A double-acting air piston drives the lock of a robot tool changer through 6 mm, at 0.39 to 0.68 MPa. Take the cylinder's floor as datum: the bore is 26 mm, the cover's flat face lies 14.5 mm above, and a 7.1 mm hole with a rod seal leads down through a 4 mm bulkhead. Below, a cam with a socket 7 mm wide and 1.5 mm deep is clamped to the rod's end, which stands 6 mm below the floor when the piston is up; its M4 screw enters the rod by 6.5 mm and has to be tightened with the cover off. The piston seal is an O-ring of 23 mm bore and 1.5 mm cord, and 300 pistons are needed a year.

Full pressure gives 531 mm² × 0.68 MPa = 361 N, which aluminium 7075 carries easily. Rod, head and groove are turned in one chucking so that they share an axis, and hard anodising protects the sliding surfaces.

The 14.5 mm between floor and cover is shared out as 6 mm of stroke, a 1 mm hub, a 4 mm head and a 3.5 mm crown. Hub and crown are the end stops. At 12 and 10 mm across they are narrower than the head, so air always has a ring of space to push on.

The head is 25.92 mm across. Its groove leaves 1.25 mm for the 1.5 mm cord, a squeeze of 17 percent. The rod is 6.97 mm and ends in a slim taper that enters the rod seal without cutting it.

The M4 thread is 9 mm deep, more than the screw needs. A 1 mm slot across the crown holds the piston while that screw is tightened.

The model, in build123d:

```python
"""Piston. Head and rod; the slot in the crown holds it while the cam screw is tightened.

Drawn in its upper position: z = 0 lies 5.5 mm below the cylinder's floor, and +z points to the cover.
"""

from math import radians, tan
from build123d import *

EDGE = 0.3  # edge break and lead-in
PLAY = 0.03  # running and locating fits, off the shaft
PITCH = {3: 0.5, 4: 0.7, 5: 0.8}  # ISO metric coarse
DRILL_POINT = 140
MASTER_H = 19.5
SPIGOT_H = 2.5
CYLINDER_FLOOR = 5.5
CYLINDER_D, ROD_D = 26, 7
SEAL_LEAD = 20
GROOVE_W, GROOVE_DEPTH = 2, 1.25
COVER_PILOT_H = 2
COVER_Z = MASTER_H + SPIGOT_H
STROKE = 6
CAM_TOP = 1
CAM_SOCKET = 1.5
CAM_SCREW_THREAD = 4
SLOT_W = 1
SLOT_DEPTH = 1.2
PISTON_H, PISTON_PLAY = 4, 0.08
HUB_D, HUB_H, CROWN_D = 12, 1, 10  # the piston's end stops
ROD_THREAD_DEPTH, ROD_HOLE_DEPTH = 9, 10.5
ROD_END = CAM_TOP - CAM_SOCKET
HUB_Z = CYLINDER_FLOOR + STROKE
PISTON_Z = HUB_Z + HUB_H
PISTON_SEAL_Z = PISTON_Z + PISTON_H / 2
CROWN_TOP = COVER_Z - COVER_PILOT_H


def downward(x, y, z):
    return Location((x, y, z), (180, 0, 0))


def section(points, rounds=()):
    """Half section through the axis, from (radius, height) points; rounds: (point, fillet radius)."""
    with BuildSketch(Plane.XZ) as half:
        with BuildLine():
            Polyline(*points, close=True)
        make_face()
        for point, radius in rounds:
            fillet(half.vertices().sort_by_distance((*point, 0))[0], radius)
    return half.sketch


def point_length(d):
    return d / 2 / tan(radians(DRILL_POINT / 2))


def tap_drill(thread):
    return thread - PITCH[thread]


def drilled(d, depth, mouth=None):
    """Blind hole with its drill point, and a 90 degree lead-in of diameter mouth."""
    if mouth:
        CounterSinkHole(d / 2, mouth / 2, depth, 90)
    else:
        Cylinder(d / 2, depth, align=(Align.CENTER, Align.CENTER, Align.MAX), mode=Mode.SUBTRACT)
    with Locations((0, 0, -depth)):
        Cone(0, d / 2, point_length(d), align=(Align.CENTER, Align.CENTER, Align.MAX), mode=Mode.SUBTRACT)


def tapped(thread, thread_depth, depth):
    CounterSinkHole(thread / 2, (thread + EDGE) / 2, thread_depth, 90)
    drilled(tap_drill(thread), depth)


rod, head, top = (ROD_D - PLAY) / 2, (CYLINDER_D - PISTON_PLAY) / 2, PISTON_Z + PISTON_H
root = CYLINDER_D / 2 - GROOVE_DEPTH
half = section([
    (0, ROD_END), (rod - EDGE, ROD_END), (rod, ROD_END + EDGE / tan(radians(SEAL_LEAD))), (rod, HUB_Z),
    (HUB_D / 2, HUB_Z), (HUB_D / 2, PISTON_Z), (head - EDGE, PISTON_Z), (head, PISTON_Z + EDGE),
    (head, PISTON_SEAL_Z - GROOVE_W / 2), (root, PISTON_SEAL_Z - GROOVE_W / 2),
    (root, PISTON_SEAL_Z + GROOVE_W / 2), (head, PISTON_SEAL_Z + GROOVE_W / 2),
    (head, top - EDGE), (head - EDGE, top), (CROWN_D / 2, top),
    (CROWN_D / 2, CROWN_TOP - EDGE), (CROWN_D / 2 - EDGE, CROWN_TOP), (0, CROWN_TOP),
])
with BuildPart() as piston:
    revolve(half, Axis.Z)
    with Locations(downward(0, 0, ROD_END)):
        tapped(CAM_SCREW_THREAD, ROD_THREAD_DEPTH, ROD_HOLE_DEPTH)
    with Locations((0, 0, CROWN_TOP)):
        Box(CYLINDER_D, SLOT_W, 2 * SLOT_DEPTH, mode=Mode.SUBTRACT)

result = piston.part
```
